A camera robot of about 920 kg is pulled across studio floors on its own castors. This piece takes the pull.

- It fits under a 20 mm steel floor plate with four M12 threads, at ±70 mm across and ±42 mm along from their common centre, which is the datum.
- The floor plate's front edge lies 77 mm ahead of the datum.
- A sheet-steel box, 264 mm wide, stands on the floor plate and juts out over that edge. Its front is 120 mm ahead of the datum, and its underside is 20 mm above the floor plate's underside.
- A shackle pin of up to 22 mm hooks on ahead of that edge, with at least 40 mm from its centre to the edge.
- Pull: up to 3 kN with jerks, up to 45° to either side and 30° upward.
- Indoors, with knocks and scrapes.
- 20 a year.

A flat plate does this, so I laser-cut it from 12 mm S355 and coat it after tumbling.

The 26 mm eye sits 162 mm ahead of the datum, which is 85 mm beyond the floor plate. In front of it stay 17 mm of steel: 3,000 / (2 × 17 × 12) = 7 MPa.

An upward pull of 1.5 kN bends the plate over the floor's edge with 1,500 × 85 = 128 Nm. Over the full width of 200 mm that is 27 MPa. A pull at 45° tries to turn the plate with 2.12 kN × 162 mm = 343 Nm, about 1.05 kN on each of the four screws. With its share of the pull itself, the worst screw takes 1.8 kN.

The eye's centre is 42 mm ahead of the box's front, to make room for the shackle. The ears of a shackle with a 22 mm pin are about 45 mm across, so some 19 mm stay free behind the upper one. An upward pull leans the pin by up to 15° in the eye, which takes about 12 mm of that. With the eye 30 mm further back, the upper ear would reach some 10 mm under the box and strike it when the pull goes upward.

The corners are rounded to 12 mm, since people walk past them.

CAD program (build123d, mm):

```python
"""Tow plate. The brief's datum is at (0, -268), ahead is -y, and the top face at z = 12 bears on the floor plate."""

from collections import namedtuple
from build123d import *

CLEAR = {3: 3.4, 4: 4.5, 5: 5.5, 6: 6.6, 8: 9, 10: 11, 12: 13.5, 16: 17.5}
STOCK = 3  # counterbores start this and 1 mm more above their face; this plate has none


def corners(x, y):
    return [(x, y), (-x, y), (-x, -y), (x, -y)]


Holes = namedtuple("Holes", "on points d depth kind through sink pitch", defaults=("plain", True, None, None))


def clearance(on, points, d, depth, sink=None):
    return Holes(on, points, CLEAR[d], depth, sink=sink)


TOW_HALF, TOW_Y, TOW_T, TOW_BOLTS = 100, (-460, -200), 12, [(x, y - 268) for x, y in corners(70, 42)]  # the eye, 30 behind the front edge, keeps a shackle clear of the box


def outline(points, on=Plane.XY):
    """A sketch from corners (x, y) or (x, y, radius)."""
    clockwise = sum((b[0] - a[0]) * (b[1] + a[1]) for a, b in zip(points, [*points[1:], points[0]])) > 0
    with BuildSketch(on) as sketch:
        Polygon(*[p[:2] for p in points[::-1 if clockwise else 1]], align=None)
        for x, y, radius in (p for p in points if len(p) > 2):
            fillet(sketch.vertices().sort_by_distance((x, y, 0))[0], radius)
    return sketch.sketch


def discs(points, d, on=Plane.XY):
    with BuildSketch(on) as sketch:
        with Locations(*points):
            Circle(d / 2)
    return sketch.sketch


def slab(x0, x1, y0, y1, radius=0, on=Plane.XY):
    return outline([(x, y, radius) if radius else (x, y) for x, y in ((x0, y0), (x1, y0), (x1, y1), (x0, y1))], on)


def drill(*patterns):
    """Cuts hole patterns. Threads stand at their major diameter; a blind one has three pitches of core hole under it."""
    for h in patterns:
        extrude(discs(h.points, h.d, h.on), -h.depth, mode=Mode.SUBTRACT)
        if h.kind == "tapped" and not h.through:
            extrude(discs(h.points, round(h.d - h.pitch + 0.01, 1), h.on), -h.depth - 3 * h.pitch, mode=Mode.SUBTRACT)
        if h.sink:
            extrude(discs(h.points, h.sink[0], h.on.offset(STOCK + 1)), -h.sink[1] - STOCK - 1, mode=Mode.SUBTRACT)


with BuildPart() as plate:
    extrude(slab(-TOW_HALF, TOW_HALF, *TOW_Y, 12), TOW_T)
    drill(clearance(Plane.XY.offset(TOW_T), TOW_BOLTS, 12, TOW_T), Holes(Plane.XY.offset(TOW_T), [(0, TOW_Y[0] + 30)], 26, TOW_T))

result = plate.part
```
